- Left half of a toy robot's body, holding motor and gearbox. Hand-built, dry; 200,000 a year.
- Datum: output axis; x rearward, y up, z inward from the outer face (mm).
- Output journal: 5.4 diameter.
- Motor: 6 x 14, axis at z 12.1, 50° above +x through the datum; front 10.4 out; 0.9 leads behind.
- Crown wheel on the datum, 15.6 diameter, back at z 9.3; must not tilt.
- A larger gear on the datum, 20.2 diameter, from z 14.9 to 16.5.
- A gear below reaches y −8.8 from z 15.5.
- Shaft, 1.5 diameter, at (−9.9, 6.1) from z 7; its gear starts at z 11.8.
- Other half: meets at z 18.5; 1.83 pegs, 3 long, at (±15, −5), (−17, 17.2), (15.3, 22.6).
- End covers, 3.2 thick, at x ±19.2 grip 4.2 wide tabs at y −5 and 22.2.
- Neck foot: 5.4 square, 2.5 thick, top at y 18, centred on z 18.5; a stem of 4.6 diameter rises from it.
- Head, when folded: a barrel of 12 diameter about (0, 35), and a chin at y 32.1 in front of it.
- Ribbed 3.26 pins, 50 N push: (±15, −5), (±11.5, 24.7), (±14, 20.3), (±7.3, 8.5). They reach 4.5 in at (±15, −5); the one at (−11.5, 24.7) has slit prongs instead of ribs and reaches 3.1 in.

Everything inside can be laid in from one side, so the half is a 1.4 mm side plate with all its features standing inward. An ABS moulding with a straight pull makes that; deep ribs get 0.55° of draft.

Two saddles of 5.91 mm pinch the motor's can, and a slot behind them holds its leads. A rib ends 0.15 mm behind the crown wheel at the mesh, so the wheel can tilt only that far. A boss holds the steel shaft over 4.6 mm and stops 0.2 mm short of its gear. The output journal runs in a 5.5 mm hole, 2.6 mm long.

Bosses deepen the pin holes beyond the plate's 1.4 mm, except the one at (−7.3, 8.5). The motor's pocket cuts into the boss at (14, 20.3) and opens about 30% of that hole's wall, so there too only the plate grips the pin all round. Four posts take the other half's pegs in 1.8 mm sockets. The roof rises over the motor's tail, and a channel under it traps half of the neck's foot. Tabs 1.5 mm thick reach through the end covers. The floor stops at z 15.1, clear of the gear below.

CAD program (build123d, mm):

```python
"""Torso left. The half with the motor's cradle. Its inside is on -z."""

from math import cos, radians, sin, tan
from build123d import *

PITCH = 15
HOLE = 3.2
SPRUNG = 0.09  # interference of the saddles on the motor's can
PLAY = 0.2  # running clearance
FINE_PLAY = 0.1  # the same in the gearbox and the neck
LEAD = 0.3  # lead-in chamfers
WALL = 1.2
DRAFT = 1
DEEP_DRAFT = 0.55  # on deep ribs and long bores
HALF = 18.5  # half the torso's width
RAIL_T = 4.5
FORK_RISE = 14.5
OUTPUT_RISE = 19.5
TORSO_END = 19.2
TORSO_FLOOR = -11.6
TORSO_TOP = 29
PLATE = 1.4
RIB = 1.5  # at the root
ROOF = 19.5
NOTCH_R = 6.5
NOTCH_AT = (0, 33.6)
BUMP = [(-11.8, TORSO_TOP), (-10.2, 31.6), (-4, 31.6), (-4, TORSO_TOP)]
FORK_HOLE = (PITCH, FORK_RISE - OUTPUT_RISE)
MID_HOLE = (7.3, 8.5)
TOP_HOLE = (11.5, 24.7)
SHOULDER_HOLE = (14, 20.3)
TOP_HOLE_DEPTH = 3.2
BOSS_R = 2.8
BOSS_H = 4.3
POSTS = [(-FORK_HOLE[0], FORK_HOLE[1]), FORK_HOLE, (-17, 17.2), (15.3, 22.6)]
DOWEL = 1.8
TABS = [FORK_HOLE[1], 22.2]
TAB_W = 4.2
TAB_T = 1.5
SLOT_HALF = 3.4
STUB_D = 5.4
SEAT_H = 2.6
FOOT = 5.4
FOOT_T = 2.5
STEM_D = 4.6
COVER_T = 3.2
FINE_MODULE = 0.4
RED_TEETH = 10
GREEN_WHEEL_TEETH = 48
CROWN_PAD_GAP = 0.15  # behind the crown wheel's rim, at the mesh
IDLER_DISTANCE = FINE_MODULE * (RED_TEETH + GREEN_WHEEL_TEETH) / 2
IDLER_ANGLE = 148.5
STEEL_D = 1.5
SEAT_PLAY = 0.02  # of the round shaft, which is shut in between the halves
ROUND_SHAFT_Y = -11.5
MOTOR_ANGLE = 50
MOTOR_D = 6
MOTOR_L = 14
MOTOR_FRONT = 10.4  # from the output axis
MOTOR_Y = -6.4
RED_Y = -9.4
RED_BACK = 0.2
GREEN_Y = -6.7
CRADLE_H = 14.5
LEAD_SLOT = -1.4  # from the motor's axis
WIRE = 0.9
SUBTRACT = Mode.SUBTRACT
ON_FACE = (Align.CENTER, Align.CENTER, Align.MIN)


def polar(r, angle, about=(0, 0)):
    return about[0] + r * cos(radians(angle)), about[1] + r * sin(radians(angle))


def mirrored(point):
    return [(-point[0], point[1]), point]


def level(z):
    return Plane.XY.offset(z)


def along_motor(s, n):
    """A point of the torso's sketch, s along the motor's axis and n above it."""
    return polar(n, MOTOR_ANGLE + 90, polar(s, MOTOR_ANGLE))


IDLER = polar(IDLER_DISTANCE, IDLER_ANGLE)


def shape(*points):
    with BuildSketch() as sketch:
        Polygon(*points, align=None)
    return sketch.sketch


def patch(x0, x1, y0, y1, radius=0):
    with BuildSketch() as sketch:
        with Locations(((x0 + x1) / 2, (y0 + y1) / 2)):
            RectangleRounded(abs(x1 - x0), abs(y1 - y0), radius) if radius else Rectangle(abs(x1 - x0), abs(y1 - y0))
    return sketch.sketch


def motor_patch(s0, s1, n0, n1):
    return shape(along_motor(s0, n0), along_motor(s1, n0), along_motor(s1, n1), along_motor(s0, n1))


def disc(r, at=(0, 0)):
    with BuildSketch() as sketch:
        with Locations(at):
            Circle(r)
    return sketch.sketch


def oval(a, b, r):
    with BuildSketch() as sketch:
        SlotCenterPoint(((a[0] + b[0]) / 2, (a[1] + b[1]) / 2), b, 2 * r)
    return sketch.sketch


def sector(r0, r1, a0, a1):
    with BuildSketch() as sketch:
        with BuildLine():
            for r in (r0, r1):
                ThreePointArc(polar(r, a0), polar(r, (a0 + a1) / 2), polar(r, a1))
            for a in (a0, a1):
                Line(polar(r0, a), polar(r1, a))
        make_face()
    return sketch.sketch


def turned(*points):
    """A solid of revolution about z through (radius, z) points."""
    with BuildPart() as solid:
        revolve(Plane.XZ * shape(*points), Axis.Z)
    return solid.part


def bore(d, z0, z1, through=True):
    """The room of a hole that is entered at z0, with a lead-in at each open end."""
    r, way = d / 2, 1 if z1 > z0 else -1
    end = [(r, z1 - way * LEAD), (r + LEAD, z1)] if through else [(r, z1)]
    return turned((0, z0), (r + LEAD, z0), (r, z0 + way * LEAD), *end, (0, z1))


def taper(length):
    """What the draft of a socket, and of the pin that fits it, takes off the radius."""
    return length * tan(radians(DEEP_DRAFT))


def socket(d, z0, z1):
    """The room of a blind hole with draft, which is d across behind its lead-in."""
    r, way = d / 2, 1 if z1 > z0 else -1
    return turned((0, z0), (r + LEAD, z0), (r, z0 + way * LEAD), (r - taper(abs(z1 - z0) - LEAD), z1), (0, z1))


def drafted(sketch, z, height, angle=DRAFT):
    """The sketch at z, extruded up by height (down, if negative) and narrowing by the mould's draft."""
    with BuildPart() as solid:
        extrude(sketch, abs(height), dir=(0, 0, 1))
        draft(solid.faces().filter_by(lambda face: abs(face.normal_at().Z) < 0.5), Plane.XY, angle)
    return Pos(0, 0, z) * (solid.part if height > 0 else solid.part.mirror(Plane.XY))


def torso_shell(window_half, window_depth):
    """What both halves share: the side plate on z = 0, with floor, roof, posts and tabs standing on it."""
    deep, under = HALF - PLATE, ROOF - RIB - 0.05
    bend = lambda height, n: ((height * cos(radians(MOTOR_ANGLE)) - n) / sin(radians(MOTOR_ANGLE)), height)
    with BuildSketch() as plate:
        add(patch(-TORSO_END, TORSO_END, TORSO_FLOOR, TORSO_TOP))
        add(shape(*BUMP))
        add(disc(NOTCH_R, NOTCH_AT), mode=SUBTRACT)
    with BuildSketch() as rim:
        add(patch(-TORSO_END, TORSO_END, 27.2, 35))
        add(disc(NOTCH_R + 1.3, NOTCH_AT))
        add(plate.sketch, mode=Mode.INTERSECT)
    inside = level(PLATE)
    with BuildPart() as shell:
        extrude(plate.sketch, PLATE)
        extrude(inside * rim.sketch, WALL)
        # Floor, which stops short of the gear below, with a window under the larger gear on the output axis
        add(drafted(patch(-TORSO_END, TORSO_END, TORSO_FLOOR, TORSO_FLOOR + RIB), PLATE, deep - SLOT_HALF, DEEP_DRAFT))
        add(drafted(patch(-window_half, window_half, TORSO_FLOOR - 1, TORSO_FLOOR + 3), HALF, -window_depth), mode=SUBTRACT)
        # Roof, which rises over the motor's tail, and the channel for the neck link's foot
        roof = shape((-TORSO_END, under), bend(under, 3.1), along_motor(27, 3.1), along_motor(27, 3.1 + RIB), bend(ROOF, 3.1 + RIB), (-TORSO_END, ROOF))
        add(drafted(roof, PLATE, deep, DEEP_DRAFT))
        foot_floor = under - FOOT_T + 0.1
        add(drafted(patch(-FOOT / 2 - 1.4, FOOT / 2 + 1.4, foot_floor - 1.4, ROOF - 0.5, 1.2), PLATE, deep, DEEP_DRAFT))
        add(drafted(patch(-FOOT / 2 - 0.1, FOOT / 2 + 0.1, foot_floor - 0.1, under + 0.15), HALF, -deep, DEEP_DRAFT), mode=SUBTRACT)
        with Locations((0, under - 0.5, HALF)):
            Cylinder((STEM_D + FINE_PLAY) / 2, 3, rotation=(-90, 0, 0), align=ON_FACE, mode=SUBTRACT)
        for at in POSTS:
            add(drafted(disc(2.15, at), PLATE, deep, DEEP_DRAFT))
        # Pin holes with their bosses, and the output shaft's bearing
        for at in mirrored(FORK_HOLE):
            add(drafted(disc(BOSS_R, at), PLATE, RAIL_T))
        for top, shoulder in zip(mirrored(TOP_HOLE), mirrored(SHOULDER_HOLE)):
            add(drafted(oval(top, shoulder, BOSS_R), PLATE, BOSS_H - PLATE))
        extrude(inside * disc(4), SEAT_H - PLATE)
        add(bore(STUB_D + FINE_PLAY, 0, SEAT_H), mode=SUBTRACT)
        for side in (-1, 1):
            for y in TABS:
                root, tip, half = side * (TORSO_END - 2.4), side * (TORSO_END + COVER_T), TAB_W / 2
                extrude(inside * shape((root, y - half), (tip - side * LEAD, y - half), (tip, y - half + LEAD),
                                       (tip, y + half - LEAD), (tip - side * LEAD, y + half), (root, y + half)), TAB_T)
    return shell.part


def torso_holes():
    """The blind pin holes of a side plate; those above the roof are vented."""
    with BuildPart() as holes:
        for at, depth in ((FORK_HOLE, RAIL_T + 0.1), (TOP_HOLE, TOP_HOLE_DEPTH), (SHOULDER_HOLE, TOP_HOLE_DEPTH)):
            with Locations(*mirrored(at)):
                add(socket(HOLE, 0, depth))
        with Locations(*mirrored(TOP_HOLE)):
            Cone(1, 0.9, BOSS_H, align=ON_FACE)
        with Locations((-SHOULDER_HOLE[0], SHOULDER_HOLE[1] + 0.2)):
            Cone(0.8, 0.7, BOSS_H, align=ON_FACE)
    return holes.part


motor_z, tail = HALF + MOTOR_Y, MOTOR_FRONT + MOTOR_L
axis = Plane((0, 0, motor_z), x_dir=(0, 0, 1), z_dir=(*polar(1, MOTOR_ANGLE), 0))
boss_top, seat = HALF + GREEN_Y - PLAY, (MOTOR_D - SPRUNG) / 2
with BuildPart() as half:
    add(torso_shell(4.5, 7))
    # Cradle for the 0614 motor (6 x 14 mm): two saddles pinch the can, with a notch for its nose and a slot that holds its leads
    add(drafted(motor_patch(MOTOR_FRONT - 1.25, tail + 1.3, -4.3, 4.3), PLATE, CRADLE_H - PLATE, DEEP_DRAFT))
    for s0, s1 in ((MOTOR_FRONT - 0.1, 13.4), (14.4, 20.4), (21.4, tail + 0.1)):
        add(drafted(motor_patch(s0, s1, -3.1, 3.1), CRADLE_H, -(CRADLE_H - PLATE), DEEP_DRAFT), mode=SUBTRACT)
    for s0, s1, r, n in ((12, 23, seat, 0), (MOTOR_FRONT - 2, MOTOR_FRONT + 1, 1.3, 0), (tail - 1, tail + 2, WIRE / 2, LEAD_SLOT)):
        with BuildSketch(axis.offset(s0)):
            with Locations((0, -n)):
                Circle(r)
                Rectangle(CRADLE_H - motor_z, 2 * r, align=(Align.MIN, Align.CENTER))
        extrude(amount=s1 - s0, mode=SUBTRACT)
    # A rib behind the mesh stops the crown wheel from tilting away from the pinion
    add(drafted(motor_patch(5.6, MOTOR_FRONT - 1, -0.7, 0.7), PLATE, HALF + RED_Y + RED_BACK - CROWN_PAD_GAP - PLATE, DEEP_DRAFT))
    # Boss of the round shaft on its ribs, a guard round the crown wheel, and three lower arcs that end behind it
    add(drafted(disc(2.25, IDLER), PLATE, boss_top - PLATE, DEEP_DRAFT))
    add(drafted(patch(IDLER[0] - 0.65, IDLER[0] + 0.65, TORSO_FLOOR + 0.7, ROOF - 0.7), PLATE, 8.5, DEEP_DRAFT))
    add(drafted(patch(IDLER[0] - 5, IDLER[0], IDLER[1] - 0.6, IDLER[1] + 0.6), PLATE, 7, DEEP_DRAFT))
    add(drafted(sector(10.1, 11.4, -66, 30), PLATE, 10.5, DEEP_DRAFT))
    for a in (100, 232, 345):
        add(drafted(sector(7.9, 9, a - 14, a + 14), PLATE, 6.5, DEEP_DRAFT))
    add(drafted(disc(BOSS_R, MID_HOLE), PLATE, 3))
    add(torso_holes(), mode=SUBTRACT)
    with Locations(MID_HOLE):
        add(socket(HOLE, 0, TOP_HOLE_DEPTH), mode=SUBTRACT)
    with Locations(mirrored(MID_HOLE)[0]):
        add(turned((0, 0), (HOLE / 2 + LEAD, 0), (HOLE / 2, LEAD), (HOLE / 2, PLATE), (HOLE / 2 + 0.1, boss_top), (0, boss_top)), mode=SUBTRACT)
    with Locations(IDLER):
        add(bore(STEEL_D + SEAT_PLAY, boss_top, HALF + ROUND_SHAFT_Y, through=False), mode=SUBTRACT)
    with Locations(*POSTS):
        add(socket(DOWEL, HALF, HALF - 3.4), mode=SUBTRACT)
    mirror(about=Plane.XY, mode=Mode.REPLACE)

result = half.part
```
